- A tyre for the smaller wheels of a doll's pram; two on each, so 4,000 a year.
- All radii count from the wheel's axis, widths from its middle plane.
- It sits in a steel channel rim, open outward: floor at radius 108 mm, 10 mm wide inside, lips 12 mm wide overall and ending at radius 113 mm. The heads of 16 spokes lie on the floor, within 2.2 mm of the middle plane, and reach out to radius 109.9 mm.
- The tread must run at radius 130 mm.
- A larger wheel overlaps this one. The near face of its tyre is 23 mm from the middle plane, and a finger gap of at least 12 mm must stay between the two.
- Load: up to 60 N on one wheel, rolling on pavements.
- Sun, rain, and no upkeep. It must never come off in a child's hands.

Solid EPDM rubber can't puncture and stands weather. The body is a 20 mm round, which puts its side 10 mm from the middle plane and leaves 13 mm to the other wheel.

Below radius 113 mm the round is cut off and becomes a foot 10 mm wide that fills the channel. The round is 14.3 mm wide at that cut, so it covers both metal lips by about 1 mm.

The foot's bore has a radius of 107.2 mm against a floor at 108, so the tyre sits stretched by 0.7%. To pass the lips it must stretch 5.4%, which rubber takes easily. Cement on the floor and walls does the rest. The section is symmetrical, so a two-part mould that opens at the middle plane releases it.

The spoke heads stand up to 1.9 mm above the floor, and a stretch of 0.7% is too weak to press the rubber down round them, so with a plain bore the tyre would ride on the heads and miss the cement on the floor. The bore therefore has a groove round its middle, 5 mm wide and 2.5 mm deep. It clears the heads by 0.3 mm at each side and 0.6 mm above, and leaves 2.5 mm of foot on each side to sit on the floor. The mould also needs a loose ring to form the groove; the tyre stretches 2.3% to come off it.

The model, in FreeCAD:

```python
"""Small tyre."""

from math import sqrt

import FreeCAD as App
import Part
from FreeCAD import Vector

SMALL_R, TYRE_D, TYRE_STRETCH = 130, 20, 0.8
RIM_W, RIM_H, RIM_T, RIM_IN = 12, 6, 1, 23  # RIM_IN: from the tread to the rim's back
HEAD_GROOVE_W, HEAD_GROOVE_H = 5, 2.5  # round the foot's bore, to clear the spoke heads


def make_tyre(radius):
    """Solid rubber, stretched over the rim; its foot fills the channel and is cemented to floor and walls."""
    shoulder = radius - RIM_IN + RIM_H
    shoulder_z = sqrt((TYRE_D / 2) ** 2 - (radius - TYRE_D / 2 - shoulder) ** 2)
    foot = shoulder - (RIM_H - RIM_T + TYRE_STRETCH)
    foot_z = RIM_W / 2 - RIM_T
    groove, groove_z = foot + HEAD_GROOVE_H, HEAD_GROOVE_W / 2
    tread = Part.Arc(
        Vector(shoulder, 0, -shoulder_z),
        Vector(radius, 0, 0),
        Vector(shoulder, 0, shoulder_z),
    ).toShape()
    inside = Part.makePolygon([
        Vector(shoulder, 0, shoulder_z),
        Vector(shoulder, 0, foot_z),
        Vector(foot, 0, foot_z),
        Vector(foot, 0, groove_z),
        Vector(groove, 0, groove_z),
        Vector(groove, 0, -groove_z),
        Vector(foot, 0, -groove_z),
        Vector(foot, 0, -foot_z),
        Vector(shoulder, 0, -foot_z),
        Vector(shoulder, 0, -shoulder_z),
    ])
    profile = Part.Face(Part.Wire([tread] + inside.Edges))
    return profile.revolve(Vector(0, 0, 0), Vector(0, 0, 1), 360)


result = make_tyre(SMALL_R)
Part.show(result)
```
